Serpentine drawer front, painted, 400 a year. Datum: mid-width, front post faces (y = 0), running plane (z = 0).

- Opening: x ±434, z 0 to 167. The posts offer 36 mm of flat face each side and must stop the drawer. The rails bow 34 mm forward: radius 580 through 11.5°, reverse 540 to a 3.5° slope, 190 straight, 600 back to square.
- Drawer sides: outer faces x ±433, shoulders y = 14, each with six dovetails 16 wide and 10 long, pitch 26.9, the lowest at z = 15.
- Bottom: 6 mm plywood, underside z = 11.7, entering 5.5 mm.
- Two pulls, centred x ±285, z = 90. Each has posts 146 apart, 41 mm rosettes, and 6.8 mm shanks entering 14 mm, drawn up by M4 screws from inside. 150 N a pull.
- Half-mortise lock: body 40 x 100 x 10, plate 68 x 106 x 2, lip at z = 164.5, pin 80 lower. Its escutcheon is 47 mm across.

Humidity varies with the seasons.

The front is oak, laminated on a form, so the grain follows the curve. Solid stock would have to be about 60 mm thick, with short grain at the steepest part.

Its body is 25 mm thick, 11 mm of it in front of the posts. That leaves about 13 mm of wood ahead of the lock's recess, and 9 mm for the pull screws to clamp behind 16 mm deep shank holes.

The face is 900 x 172 mm and laps each post by 16 mm. These end lips are 8 mm thick with the grain running outward, so they can stop the drawer. The upper lip would split along the grain, and stays 0.5 mm clear of the rail. The body ends at 164.5 mm, with 2.5 mm above for swelling, and starts 1 mm above the running plane so that only the sides rub.

The pulls fall on the straight run, so the rosettes sit flat. The escutcheon lies on the curve and gets a flat seat 0.8 mm deep. The bottom's groove runs out in the lowest dovetail sockets and stays hidden. A 10 mm border, stepped 3 mm back, frames the face.

The model, in CadQuery:

```python
"""Drawer front. Laminated on a form. The lips at its ends land on the posts, and are the closing stop; the upper lip stays clear of the rail."""

import math
import cadquery as cq

CASE_W = 964
POST = 48
HALF = CASE_W / 2 - POST
SWELL_R, SWELL_TURN, HOLLOW_R, RUN, RUN_SLOPE, END_R = 580, 11.5, 540, 190, 3.5, 600
GROOVE_W = 6.6  # takes EN 315 plywood, which is 5.4 to 6.4 thick
LOCK_PILOT = (2.1, 15)
PIN_PILOT = (1, 11)
POST_CLEAR = 4.5
FRONT_W, FRONT_H, PROUD, BORDER, BORDER_STEP, BORDER_R = 900, 173, 11, 10, 3, 6
FRONT_T = 25
SIDE_T = 14
RELIEF, LIP_GAP = 1, 0.5  # front and back stand clear of the rail below, and the upper lip of the rail behind it
BOX_HALF = HALF - 1
BOX_H = 164.5
TAIL_W = 16
TAIL_L = 10
TAIL_ANGLE = 14
TAIL_PITCH = 26.9
TAILS = 6
TAIL_Z = [BOX_H / 2 + TAIL_PITCH * (k - (TAILS - 1) / 2) for k in range(TAILS)]
BOTTOM_Z, BOTTOM_D = TAIL_Z[0], 6  # the bottom's groove runs out in the lowest dovetail
INSIDE = FRONT_T - PROUD  # y of the front's inner face at its ends
PULL_X, PULL_Z, PULL_SPAN = 285, 90, 146
SHANK_HOLE = 7
SHANK_HOLE_L = 16
PLATE_D = 47
PLATE_Z = 80
KEY_UP = 4.5
KEY_DROP = 11
PLATE_PIN, PLATE_SEAT = 18, 0.8
SEAT_D, KEYWAY = PLATE_D + 1, (9, 6)  # the escutcheon's seat, and the keyhole in the wood
LOCK_PLATE, LOCK_BODY = (68, 106, 2), (40, 100, 10)  # width, height, thickness
LOCK_R = 6
LOCK_PLAY = 0.5
LOCK_SCREWS = [(x, z) for x in (-28, 28) for z in (75, 145)]


def turn(start, radius, a0, a1):
    """Middle and end of an arc from start, its heading going from a0 to a1 degrees."""
    r = math.copysign(radius, a1 - a0)
    a0, a1 = math.radians(a0), math.radians(a1)
    return [
        (start[0] + r * (math.sin(a) - math.sin(a0)), start[1] + r * (math.cos(a0) - math.cos(a)))
        for a in ((a0 + a1) / 2, a1)
    ]


SLOPE = math.radians(RUN_SLOPE)
SWELL_END = turn((0, 0), SWELL_R, 0, SWELL_TURN)[1]
HOLLOW_MID, RUN_START = turn(SWELL_END, HOLLOW_R, SWELL_TURN, RUN_SLOPE)
RUN_END = (RUN_START[0] + RUN * math.cos(SLOPE), RUN_START[1] + RUN * math.sin(SLOPE))
END_MID, CURVE_END = turn(RUN_END, END_R, RUN_SLOPE, 0)
BOW = CURVE_END[1]
FACE_Y = -BOW - PROUD  # the drawer's face in the middle
LOCK_Y = FACE_Y + FRONT_T - 1  # the seat of the lock's plate
LOCK_FLOOR = LOCK_Y - LOCK_BODY[2] - LOCK_PLAY
PULL_Y = FACE_Y + RUN_START[1] + (PULL_X - RUN_START[0]) * math.tan(SLOPE)


def serpentine(path, y, half):
    """The line of the front from -half to half, its ends at y."""
    side = math.copysign(1, half)

    def near(p):
        return (-side * p[0], p[1] + y - BOW)

    def far(p):
        return (side * p[0], p[1] + y - BOW)

    return (
        path.lineTo(*near(CURVE_END))
        .threePointArc(near(END_MID), near(RUN_END))
        .lineTo(*near(RUN_START))
        .threePointArc(near(HOLLOW_MID), near(SWELL_END))
        .threePointArc((0, y - BOW), far(SWELL_END))
        .threePointArc(far(HOLLOW_MID), far(RUN_START))
        .lineTo(*far(RUN_END))
        .threePointArc(far(END_MID), far(CURVE_END))
        .lineTo(half, y)
    )


def band(y0, y1, half, z, height):
    """A strip between two serpentines, extruded up from z."""
    path = cq.Workplane("XY", origin=(0, 0, z)).moveTo(-half, y0)
    path = serpentine(path, y0, half).lineTo(half, y1)
    return serpentine(path, y1, -half).close().extrude(height)


TAIL_X = BOX_HALF - SIDE_T + TAIL_W / 2
BOTTOM_GROOVE = (BOTTOM_Z - GROOVE_W / 2, BOTTOM_Z + GROOVE_W / 2)


def sockets():
    """Dovetail sockets at both ends of the inner face, at z = 0; round towards the middle, and running out at the ends."""
    neck = TAIL_W / 2 - TAIL_L * math.tan(math.radians(TAIL_ANGLE))
    plane = cq.Workplane("YZ", origin=(TAIL_X, INSIDE, 0))
    straight = (
        plane.polyline([(0, -neck), (0, neck), (-TAIL_L, TAIL_W / 2), (-TAIL_L, -TAIL_W / 2)])
        .close()
        .extrude(SIDE_T)
    )
    end = (
        plane.polyline([(0, 0), (0, neck), (-TAIL_L, TAIL_W / 2), (-TAIL_L, 0)])
        .close()
        .revolve(180, (0, 0, 0), (-1, 0, 0))
    )
    tail = straight.union(end)
    return tail, tail.mirror("YZ")


height = FRONT_H - RELIEF
front = (
    band(BORDER_STEP - PROUD, 0, FRONT_W / 2, RELIEF, height)
    .faces()
    .filter(lambda f: f.normalAt().y < -0.5)
    .edges()
    .filter(lambda e: abs(e.Center().z - FRONT_H / 2) > BORDER or abs(e.Center().x) > HALF)
    .fillet(BORDER_R)
    .union(band(-PROUD, -1, FRONT_W / 2 - BORDER, RELIEF + BORDER, height - 2 * BORDER))
    .union(band(-1, INSIDE, BOX_HALF, RELIEF, BOX_H - RELIEF))
    .cut(band(-LIP_GAP, 1, FRONT_W / 2 + 1, BOX_H, FRONT_H))
)
for socket in sockets():
    for z in TAIL_Z:
        front = front.cut(socket.translate((0, 0, z)))
front = front.cut(band(INSIDE - BOTTOM_D, POST, TAIL_X, BOTTOM_GROOVE[0], GROOVE_W))

for (w, h, _), y in ((LOCK_PLATE, LOCK_Y), (LOCK_BODY, LOCK_FLOOR)):
    # recess for the lock, open at the top
    recess = (
        cq.Workplane("XZ", origin=(0, y, BOX_H))
        .rect(w + 2 * LOCK_PLAY, 2 * (h + LOCK_PLAY))
        .extrude(-FRONT_T)
        .edges("|Y")
        .fillet(LOCK_R)
    )
    front = front.cut(recess)

# The lock's lip lies flush in the upper edge of the drawer front.
lip_recess = (
    cq.Workplane("XZ", origin=(0, LOCK_FLOOR, BOX_H))
    .slot2D(LOCK_PLATE[0] + 2 * LOCK_PLAY + 2 * LOCK_PLATE[2], 2 * LOCK_PLATE[2])
    .extrude(-FRONT_T)
)
lock_screws = (
    cq.Workplane("XZ", origin=(0, LOCK_Y, 0))
    .pushPoints(LOCK_SCREWS)
    .circle(LOCK_PILOT[0] / 2)
    .extrude(LOCK_PILOT[1])
)
front = front.cut(lip_recess).cut(lock_screws)

plate = cq.Workplane("XZ", origin=(0, FACE_Y + PLATE_SEAT, PLATE_Z))
eye, slot = KEYWAY
front = (
    front.cut(plate.circle(SEAT_D / 2).extrude(PROUD))
    .copyWorkplane(plate)
    .pushPoints([(0, -PLATE_PIN), (0, PLATE_PIN)])
    .hole(*PIN_PILOT)
    .cut(plate.pushPoints([(0, KEY_UP)]).circle(eye / 2).extrude(-FRONT_T))
    .cut(plate.pushPoints([(0, KEY_UP - KEY_DROP / 2)]).slot2D(KEY_DROP + slot, slot, 90).extrude(-FRONT_T))
)

posts = [(-PULL_SPAN / 2, 0), (PULL_SPAN / 2, 0)]
for s in (-1, 1):
    pull = cq.Workplane(
        cq.Plane(
            origin=(s * PULL_X, PULL_Y, PULL_Z),
            xDir=(math.cos(SLOPE), s * math.sin(SLOPE), 0),
            normal=(s * math.sin(SLOPE), -math.cos(SLOPE), 0),
        )
    )
    front = (
        front.copyWorkplane(pull)
        .pushPoints(posts)
        .hole(SHANK_HOLE, SHANK_HOLE_L)
        .copyWorkplane(pull.workplane(offset=-SHANK_HOLE_L))
        .pushPoints(posts)
        .cskHole(POST_CLEAR, SHANK_HOLE, 118, FRONT_T - SHANK_HOLE_L + 1)
    )

result = front
```
